- Fixed half of a rotary valve that sends one reagent line to waste or to one of three columns.
- Datum: centre of the seal face; x right, y up, z forward.
- Turning disc behind: 14.5 mm seal face, pressed on with 190 N. A 1 mm ring groove at 3.7 mm radius is always fed; a spur from it reaches 5.7 mm radius, in four positions 90° apart on the diagonals.
- A 4 mm stem passes through the middle. Its thrust bearing, 10 mm across, sits at z 17.
- Housing behind: M3 screw ways at (-11.5, 11) and (11.5, -11); 3 mm dowels at (-11.5, -11) and (11.5, 11), standing out 3.5 mm.
- Tubes, 1.6 mm, in 1/4-28 nuts 8 mm across: supply from the left, waste below, columns 1 and 2 right, column 3 above. Each nut pulls 350 N.
- Room: 21 mm up, 35 mm left. The cover above has an 11 mm slot at x -4 for column 3's nut, which stands 9 mm out of its port.
- Liquid to 1.4 bar: acetonitrile, pyridine, acids.
- 100 a year.

The face must stay flat under 190 N while five nuts pull at the block, and no metal may touch the liquid. PCTFE resists the reagents and is much harder than PTFE, which the nuts would indent.

The block is 40 by 30 by 17 mm. Five 0.8 mm holes open in the seal face: the supply at 3.7 mm radius, the others at (±4, ±4), which is 5.66 mm. Between the ring groove and each outer hole remains about 1 mm of sealing land.

The nuts for columns 1 and 2 enter the same side only 8 mm apart in height, and would touch. One port therefore lies 4 mm further forward, which makes the distance 8.9 mm. All ports lie at least 6.5 mm in front of the seal face, so their pull hardly bends it.

The block is milled, the fine passages are drilled in a jig, and the seal face is lapped last, because drilling would spoil it.

CAD program (build123d, mm):

```python
"""Selector body. One common port and four to choose from open in its back, which is lapped flat to 0.6 micron. The tube nuts press along that face, 6.5 and more in front of it. The program's origin is 13 mm behind the datum, so the seal face lies at z 13; x and y are the same."""

from build123d import *

SELECTOR = (40, 30, 30)
SELECTOR_HOLES = [(-11.5, 11), (11.5, -11)]
SELECTOR_DOWELS = [(x, -y) for x, y in SELECTOR_HOLES]
DOWEL_FIT = 3.05
SEAL_Z = 13
RING_R = 3.7
PORT_OFFSET = 4
PORT_LEVEL = 21.5
LOW_LEVEL = 19.5
HIGH_LEVEL = 23.5
STEM_BORE = 4.3
UNF, VALVE_THREAD, G18 = 6.35, 11.11, 9.73  # 1/4-28 UNF, 7/16-32 UN, G1/8
CORE = {3: 2.5, 4: 3.3, UNF: 5.45, VALVE_THREAD: 10.3, G18: 8.8}
CLEARANCE = {3: 3.4, 4: 4.5}
PORT_DEPTH = 6
PORT_THREAD = 4.5
BORE = 1.2
LINE_WAY = 0.8
X, Y, Z = Vector(1, 0, 0), Vector(0, 1, 0), Vector(0, 0, 1)
CUT = Mode.SUBTRACT
BASED = (Align.CENTER, Align.CENTER, Align.MIN)


def about(middle, size):
    return middle - size / 2, middle + size / 2


def facing(at, way):
    """The place of a part whose own z looks that way."""
    return Plane(Vector(at), z_dir=way).location


def block(x, y, z, mode=Mode.ADD):
    with Locations((min(x), min(y), min(z))):
        Box(abs(x[1] - x[0]), abs(y[1] - y[0]), abs(z[1] - z[0]), align=Align.MIN, mode=mode)


def pins(points, way, d, length, mode=Mode.ADD):
    with Locations(*[facing(p, way) for p in points]):
        Cylinder(d / 2, length, align=BASED, mode=mode)


def drill(points, way, d, depth):
    pins(points, way, d, depth, CUT)


def port(points, way, depth, bore=BORE):
    """Standard flat-bottomed 1/4-28 UNF tube ports, with a passage to that depth. In PCTFE the thread bears 1000 N; a nut done up by finger gives 350."""
    drill(points, way, bore, depth)
    drill(points, way, CORE[UNF], PORT_DEPTH)
    drill(points, way, UNF, PORT_THREAD)


def stack(z, *steps, mode=Mode.ADD):
    """Cylinders of (diameter, length), one on the other, from z upward."""
    for d, length in steps:
        pins([(0, 0, z)], Z, d, length, mode)
        z += length


SELECTOR_WAYS = [  # hole in the seal face, level and way of its port: common, waste, columns 1 to 3
    ((-RING_R, 0), PORT_LEVEL, -X), ((-PORT_OFFSET, -PORT_OFFSET), PORT_LEVEL, -Y),
    ((PORT_OFFSET, -PORT_OFFSET), HIGH_LEVEL, X), ((PORT_OFFSET, PORT_OFFSET), LOW_LEVEL, X), ((-PORT_OFFSET, PORT_OFFSET), PORT_LEVEL, Y)]
SELECTOR_PORTS = [(Vector(way.X * SELECTOR[0] / 2 or x, way.Y * SELECTOR[1] / 2 or y, z), way) for (x, y), z, way in SELECTOR_WAYS]

with BuildPart() as body:
    block(about(0, SELECTOR[0]), about(0, SELECTOR[1]), (SEAL_Z, SELECTOR[2]))
    stack(SEAL_Z, (STEM_BORE, SELECTOR[2] - SEAL_Z), mode=CUT)
    drill([(x, y, SEAL_Z) for x, y in SELECTOR_HOLES], Z, CLEARANCE[3], SELECTOR[2] - SEAL_Z)
    drill([(x, y, SEAL_Z) for x, y in SELECTOR_DOWELS], Z, DOWEL_FIT, 5)
    for (hole, z, _), (mouth, way) in zip(SELECTOR_WAYS, SELECTOR_PORTS):
        drill([(*hole, SEAL_Z)], Z, LINE_WAY, z - SEAL_Z + 0.5)
        port([mouth], -way, (mouth - Vector(*hole, z)).length, LINE_WAY)

result = body.part
```
